The head of a vacuum lifter hangs from a boom on an upright pin, and a helper turns it by hand. This part sits on the pin's upper end and keeps the pin from dropping out.

- The pin is 60 mm in diameter. Its end face is level with the top of a bronze bush flange, 82 mm in diameter, which stays still while the pin turns.
- The pin's end can be drilled and tapped anywhere within its face.
- Head and panel hang on this part with 644 kg, or 6.3 kN.
- It must come off with hand tools for service.
- It stands in the rain.
- 40 are made a year.

The weight comes up through the bush's flange, and screws into the pin hold it down. A plain disc does this, turned from S355 bar and zinc plated.

At 86 mm it covers the 82 mm flange completely. The ring of contact outside the pin has about 2,230 mm², so the bronze sees 2.8 MPa.

Three M10 screws sit on an 18 mm radius. Their 16 mm heads then stay within the pin's outline and clear one another, and each carries 2.1 kN.

Between the screws and the middle of the flange the load has an arm of about 17.5 mm: 6.3 kN × 17.5 mm = 110 N·m. Round the screw circle, less the three 11 mm holes, 12 mm of thickness gives about 57 MPa. The lower edge is chamfered by 0.5 mm and the upper by 1 mm.

CAD program (CadQuery, mm):

```python
"""Swivel cap."""

import cadquery as cq

CLEAR = {3: 3.2, 4: 4.5, 5: 5.5, 6: 6.6, 8: 9, 10: 11, 12: 13.5}
LEAD_IN = 0.5
SWIVEL_CAP_D, SWIVEL_CAP_T, SWIVEL_CAP_R = 86, 12, 18

result = (
    cq.Workplane("XY")
    .circle(SWIVEL_CAP_D / 2)
    .extrude(SWIVEL_CAP_T)
    .faces("<Z")
    .edges()
    .chamfer(LEAD_IN)
    .faces(">Z")
    .edges()
    .chamfer(1)
    .faces(">Z")
    .workplane(origin=(0, 0, SWIVEL_CAP_T))
    .polarArray(SWIVEL_CAP_R, 0, 360, 3)
    .hole(CLEAR[10])
)
```
